Each flank of a pool robot needs a cover over its wheels, inside the track's loop. The flanks mirror each other; 200,000 pieces a year.

Distances run rearward along the line from front to rear axle, 300 mm apart, and outward from the robot's mid-plane. The track's centre line runs 60 round the front axle and 30 round the rear. Wheels reach 199.6 out, and the cover should stay within 210. Four hollow posts end 184 out, 12.4 across with 9 mm mouths, at 84 (29 either side of the line) and 208 (17 either side). The hull's wall has slots 15.2 high, from 66.9 to 70.2 and from 219.8 to 223.1; its inner face is about 144.8 out at the front slot and 144.3 at the rear one.

It scrapes along pool walls at 12 m/min, in sun and chlorine, and must go on without tools.

Wheels, posts and slots are symmetric about the axle line, so I keep the panel symmetric too. Turned over, the same moulding fits the other side, and one mould does for both.

It is a shallow ASA dish, 384 long, with its face 206 out and a 2.6 wall. Its edge lies 3 inside the track's centre line and 1 clear of the wheels. Three low ribs stiffen the long face.

Knocks and scrapes along the middle go through four pegs. Their shoulders stand on the posts' ends, and spigots 8 mm long enter the mouths, so the clips carry no side load. The ends reach 141 ahead of the front pegs and 119 behind the rear ones, and they are soft: with E = 2200 MPa and a second moment of about 300 mm⁴, 1 N at the front tip bends it by 141³ / (3 × 2200 × 300) = 1.4 mm. A knock there closes the 1 mm gap, and the panel's edge rubs on the turning wheel, which then takes the load. How fast the edge wears is still to be tried. The clips only keep the panel from coming off: two blades, 15.6 wide at the root and 14.3 in the slots, run some 60 through to the hull's wall and catch behind it with square barbs, about 0.65 deep. At that length they bend with almost no strain. To remove the panel, the barbs are pushed back from inside the hull. It is injection moulded, with side cores behind the barbs.

The part in build123d (millimetres):

```python
"""Side panel."""

import math
from build123d import *

def oblong(x0, x1, y0, y1, r=0):
    """The corners (x, y, radius) of a rectangle."""
    return [(x0, y0, r), (x1, y0, r), (x1, y1, r), (x0, y1, r)]


WALL = 2.6
DRAFT = 1.0
FINE_DRAFT = 0.6  # ribs and clips
TRACK_MODULE = 3
FRONT_TEETH = 40
REAR_TEETH = 20
FRONT_R, REAR_R = TRACK_MODULE * FRONT_TEETH / 2, TRACK_MODULE * REAR_TEETH / 2  # to the middle of the band
WHEELBASE = 300
RAKE = math.degrees(math.asin((FRONT_R - REAR_R) / WHEELBASE))
TRACK_OUT = 200
PANEL_FACE, PANEL_INSET = 206, 3  # the panel leaves a rim of the track in view
PANEL_POSTS = [(84, 29), (84, -29), (208, 17), (208, -17)]  # along and across the line between the axles
PANEL_CLIPS = (68, 222)  # along that line
PANEL_STOP, CLIP_CATCH = 184, 144
CUT = Mode.SUBTRACT


def lean(height, draft=DRAFT):
    return abs(height) * math.tan(math.radians(draft))


def polar(r, angle, about=(0, 0)):
    return about[0] + r * math.cos(math.radians(angle)), about[1] + r * math.sin(math.radians(angle))


def outline(corners, z=0, inset=0):
    """A closed wire through corners (x, y, radius), moved inward by inset."""
    points = [Vector(c[0], c[1], z) for c in corners]
    turn = math.copysign(1, sum(a.cross(b).Z for a, b in zip(points, points[1:] + points[:1])))
    bends = []
    for k, (corner, p) in enumerate(zip(corners, points)):
        a, b = (p - points[k - 1]).normalized(), (points[(k + 1) % len(points)] - p).normalized()
        p += Vector(-a.Y - b.Y, a.X + b.X) * (turn * inset / (1 + a.dot(b)))
        r = max(corner[2] - inset * turn * math.copysign(1, a.cross(b).Z), 0.3) if len(corner) > 2 and corner[2] else 0
        half = math.acos(a.dot(b)) / 2
        bends.append((p - a * r * math.tan(half), p + (b - a).normalized() * r * (1 / math.cos(half) - 1), p + b * r * math.tan(half), r))
    edges = []
    for (start, middle, end, r), following in zip(bends, bends[1:] + bends[:1]):
        edges += [Edge.make_three_point_arc(start, middle, end)] if r else []
        edges += [Edge.make_line(end, following[0])] if (following[0] - end).length > 1e-6 else []
    return Wire(edges)


def stacked(corners, levels, at=Plane.XY):
    """An outline lofted straight through levels (height, inset)."""
    return Solid.make_loft([at * outline(corners, z, inset) for z, inset in levels], ruled=True)


def drafted(corners, z0, z1, draft=DRAFT, inset=0, at=Plane.XY):
    """An outline at z0, drawn to z1 and narrowing on the way (widening, if the draft is negative)."""
    if not draft:
        return Solid.extrude(at * Face(outline(corners, z0, inset)), at.z_dir * (z1 - z0))
    return stacked(corners, [(z0, inset), (z1, inset + lean(z1 - z0, draft))], at)


def turned(profile, place=(0, 0), at=Plane.XY):
    """A profile (radius, height) revolved about an upright axis through place."""
    return at * Pos(*place) * Solid.revolve(Plane.XZ * Face(outline(profile)), 360, Axis.Z)


def rib(a, b, z0, z1, tip=1.4, at=Plane.XY):
    """A rib from a to b, rooted at z0."""
    n = Vector(a[1] - b[1], b[0] - a[0]).normalized() * (tip / 2 + lean(z1 - z0, FINE_DRAFT))
    return drafted([(a[0] + n.X, a[1] + n.Y), (a[0] - n.X, a[1] - n.Y), (b[0] - n.X, b[1] - n.Y), (b[0] + n.X, b[1] + n.Y)], z0, z1, FINE_DRAFT, at=at)


def teardrop(grow, z):
    """The track's line, grown by so much: the front axle at the origin, the rear axle along -x."""
    front, rear, a = (0, 0), (-WHEELBASE, 0), 90 + RAKE
    p = lambda r, angle, about: (*polar(r + grow, angle, about), z)
    return Wire([Edge.make_three_point_arc(p(FRONT_R, -a, front), p(FRONT_R, 0, front), p(FRONT_R, a, front)),
                 Edge.make_line(p(FRONT_R, a, front), p(REAR_R, a, rear)),
                 Edge.make_three_point_arc(p(REAR_R, a, rear), p(REAR_R, 180, rear), p(REAR_R, -a, rear)),
                 Edge.make_line(p(REAR_R, -a, rear), p(FRONT_R, -a, front))])


def panel_clip(along, way):
    """A long blade whose barb catches inside the hull's wall."""
    blade = [(-1.65, PANEL_FACE - 1), (1.65, PANEL_FACE - 1), (1, CLIP_CATCH), (1.8, CLIP_CATCH), (1.8, CLIP_CATCH - 1), (0, CLIP_CATCH - 6), (-0.9, CLIP_CATCH - 6)]
    return drafted([(-along - way * u, z) for u, z in blade], -20, 20, 0, at=Plane.XZ) & drafted(oblong(-along - 9, -along + 9, -7.8, 7.8), PANEL_FACE,
        CLIP_CATCH - 7, FINE_DRAFT)


edge, inner = TRACK_OUT + 0.6, PANEL_FACE - WALL
dish = lambda *levels: Solid.make_loft([teardrop(-PANEL_INSET - inset, z) for inset, z in levels], ruled=True)
with BuildPart() as panel:
    # A shallow dish
    add(dish((0, edge), (0.03, edge + 2.4), (2, PANEL_FACE - 1.2), (5.9, PANEL_FACE)))
    add(dish((2, edge - 1), (2.6, edge + 1.4), (5.9, inner)), mode=CUT)
    # A fine line round its face
    add(dish((7.4, PANEL_FACE - 0.4), (6.7, PANEL_FACE + 1)) - dish((7.7, PANEL_FACE - 1), (8.7, PANEL_FACE + 1)), mode=CUT)
    # Ribs, four pegs, a ring over the rear wheel and two clips
    add([*(rib((-55, 31.5 * s), (-272, 11 * s), inner + 0.5, inner - 2.6) for s in (-1, 1)), rib((-70, 0), (-220, 0), inner + 0.5, inner - 2.6),
         *(turned([(2.5, inner + 0.5), (5.3, inner + 0.5), (5.1, PANEL_STOP), (4.4, PANEL_STOP), (4.3, PANEL_STOP - 7), (3.8, PANEL_STOP - 8),
                   (2.8, PANEL_STOP - 8)], (-u, v)) for u, v in PANEL_POSTS),
         turned([(10.5, inner + 0.5), (12, inner + 0.5), (12, inner - 2.6), (10.5, inner - 2.6)], (-WHEELBASE, 0)),
         *(panel_clip(u, way) for u, way in zip(PANEL_CLIPS, (-1, 1)))])

result = panel.part
```
